- Inside a drone's battery case, a moving thumb catch leaves a hole in the floor right under soft lithium cells. This part closes the hole and keeps catch and fingers off the cells.
- Datum: rear edge of the hole, on the case's middle line, x forward.
- Hole: x = 0 to 14.9, 21.8 wide.
- The case's floor is flat to 11.4 each side of the middle, then slopes up. Ribs stand 2.0 behind the hole, and foam tape starts at x = 18.4.
- The cells lie 1.0 above the floor, on that tape.
- A post on the catch comes up against this part and ends the catch's travel when the battery is out of the aircraft.
- The case must be self-extinguishing.
- 100,000 a year.

The space between floor and cells is 1.0 mm, so a flat sheet of that thickness fills it and carries the cells level with the tape. A flat blank without holes needs no mould; it is die-cut from flame-retardant ABS sheet and glued down.

It measures 19.1 × 22.6 mm with 1 mm corners. It laps the floor by 1.7 mm behind the hole and 2.5 mm in front, and stays clear of the ribs and the tape. At the sides the lap is only 0.4 mm, because the floor soon slopes up, so the glue at the two ends does the holding. The catch's post pushes the sheet up against the cells, so the sheet spreads a thumb's push over them and does not have to bridge the hole alone.

The model, in CadQuery:

```python
"""Catch cover. Closes the case's floor between the catch and the cells.

Drawn about its own middle, which lies 7.85 ahead of the hole's rear edge, with its underside at z = 0.
The x values below are counted from the aircraft's middle, where the hole's rear edge is TAB_ROOT.
"""

import cadquery as cq

TAB_R = 10.3
TAPE_T = 1
CATCH_X = -44.3
TAB_ROOT = -56
BARB_END = CATCH_X + 2.2
CATCH_WINDOW = (BARB_END + 1, TAB_R + 0.6)  # its front end and half width
CATCH_COVER = (TAB_ROOT - 1.7, CATCH_WINDOW[0] + 2.5, CATCH_WINDOW[1] + 0.4)  # rear end, front end, half width

rear, front, half = CATCH_COVER
result = (
    cq.Workplane("XY")
    .rect(front - rear, 2 * half)
    .extrude(TAPE_T)
    .edges("|Z")
    .fillet(1)
)
```
